- Job: line the cable way through the upright axis of a robot and keep gear oil away from the cables.
- Datum: floor of the seat in the fixed base, heights upward.
- Base: bore 104 H8, from 0 to 22.6 mm. Below it a cast way about 90 mm wide continues.
- Reducer and gear around the tube: 108 mm bore, from 25 to 224 mm, most of it turning at up to about 750 rpm in oil.
- Column above: carries a 100 × 120 × 12 shaft seal at 238 to 250 mm and turns ±185° about the tube. Its opening above the seal is 106 mm wide.
- Inside: a 38 mm cable bundle that twists; its plugs are drawn through as well.
- No outside load. 10 to 55 °C.
- 1,500 a year.

The tube stands still between oil and cables, so it needs a tight foot, a round seal track and the widest possible bore.

It is turned from S355 tube, which leaves little metal to remove. The foot is 104.09 mm across and is pressed into the 104 mm seat. That holds the tube and closes the oil joint, with no flange or screws in the narrow space.

Above the foot the outside drops to 100 mm, the size of the seal. This leaves 4 mm all round to the turning 108 mm bore. The inside is 90 mm, in line with the cast way below, so plugs meet no real step. The wall is then 5 mm.

The tube is 256 mm long and ends 6 mm above the seal. Chamfers of 1.5 mm at its ends lead the foot into its seat and the seal's lip over the top.

CAD program (FreeCAD, mm):

```python
"""Cable tube. The floor of its seat is at z = 110."""

import FreeCAD as App
import Part
from FreeCAD import Vector

A1_GEAR_OUT = 165
A1_FACE = 300
BASE_SEAT = A1_FACE - A1_GEAR_OUT
GEAR_ROOF = 364

start = BASE_SEAT - 25
end = GEAR_ROOF + 2
seat_radius = 104.09 / 2
tube_radius = 100 / 2
bore_radius = 90 / 2
lead = 1.5

# The (r, z) line of the outside, then of the bore, with every standing edge chamfered
corners = [
    (seat_radius - lead, start),
    (seat_radius, start + lead),
    (seat_radius, BASE_SEAT - lead),
    (seat_radius - lead, BASE_SEAT),
    (tube_radius, BASE_SEAT),
    (tube_radius, end - lead),
    (tube_radius - lead, end),
    (bore_radius + lead, end),
    (bore_radius, end - lead),
    (bore_radius, start + lead),
    (bore_radius + lead, start),
]

outline = Part.makePolygon([Vector(r, 0, z) for r, z in corners + corners[:1]])
result = Part.Face(outline).revolve(Vector(0, 0, 0), Vector(0, 0, 1), 360)
Part.show(result)
```
